When a toy robot raises its arms, its head must tip back. One piece on the left side joins the two motions.

- Lower joint: a 2 mm steel pin on the arm. Upper joint: a 2 mm steel pin on the head. With the robot at rest, the upper pin is 6.0 mm behind and 23.3 mm above the lower one. Both turn freely.
- Sideways room at the lower pin: 2.7 mm between the pin's head and the next board on the arm.
- In normal use it pushes the head up with about 0.25 N.
- When a child pushes the head fully open, the piece's edge comes to lie on a corner of the body between the two pins. It is the stop there and takes an estimated 9 N.
- Dry rooms, no lubrication. 20,000 are needed a year.

The pin positions give the length: √(6.0² + 23.3²) = 24 mm between holes. The 2.7 mm gap suits 2.5 mm plywood, laser-cut like a plain strap.

The working load of 0.25 N decides nothing; the hand load does. With 9 N on the edge midway between the pins, the bending moment is 9 x 24 / 4 = 54 N mm. A strap 8.5 mm wide has a section modulus of 2.5 x 8.5² / 6 = 30 mm³, so the stress is 1.8 MPa, low for plywood.

The holes are 2.3 mm, which lets the 2 mm pins turn dry. Each end runs 5 mm past its hole's centre, leaving 3.85 mm of wood beyond the hole, and the corners have a 3 mm radius. The strap is symmetrical, so it can be fitted either way round.

CAD program (FreeCAD, mm):

```python
"""Link."""

import math
import FreeCAD as App
import Part
from FreeCAD import Vector

PLY = 2.5
RUN_D = 2.3
SCREW_HEAD_H = 1.4
BASE_Z = SCREW_HEAD_H  # heights (_Z) count from the floor; the robot's base is held this far above it by screw heads
WALL_Z = BASE_Z + PLY
WALL_H = 71
SEAM_Z = WALL_Z + WALL_H
HEAD_PIN_Y, HEAD_PIN_V = 7, 6
SHAFT_Y, SHAFT_Z = 16, BASE_Z + 57
ARM_DROOP = 3
LINK_PIN_AT = 15
LINK_W, LINK_END, LINK_R = 8.5, 5, 3
LINK_PIN_Y = SHAFT_Y - LINK_PIN_AT * math.cos(math.radians(ARM_DROOP))
LINK_PIN_Z = SHAFT_Z - LINK_PIN_AT * math.sin(math.radians(ARM_DROOP))
HEAD_PIN_Z = SEAM_Z + HEAD_PIN_V
LINK_CENTRES = math.dist((LINK_PIN_Y, LINK_PIN_Z), (HEAD_PIN_Y, HEAD_PIN_Z))


def holes(places, d):
    return [Part.makeCylinder(d / 2, PLY + 2, Vector(x, y, -1)) for x, y in places]


link = Part.makeBox(LINK_CENTRES + 2 * LINK_END, LINK_W, PLY, Vector(-LINK_END, -LINK_W / 2, 0))
corners = [e for e in link.Edges if abs(e.CenterOfMass.z - PLY / 2) < 1e-6]
link = link.makeFillet(LINK_R, corners)
link = link.cut(holes([(0, 0), (LINK_CENTRES, 0)], RUN_D))

result = link
Part.show(result)
```
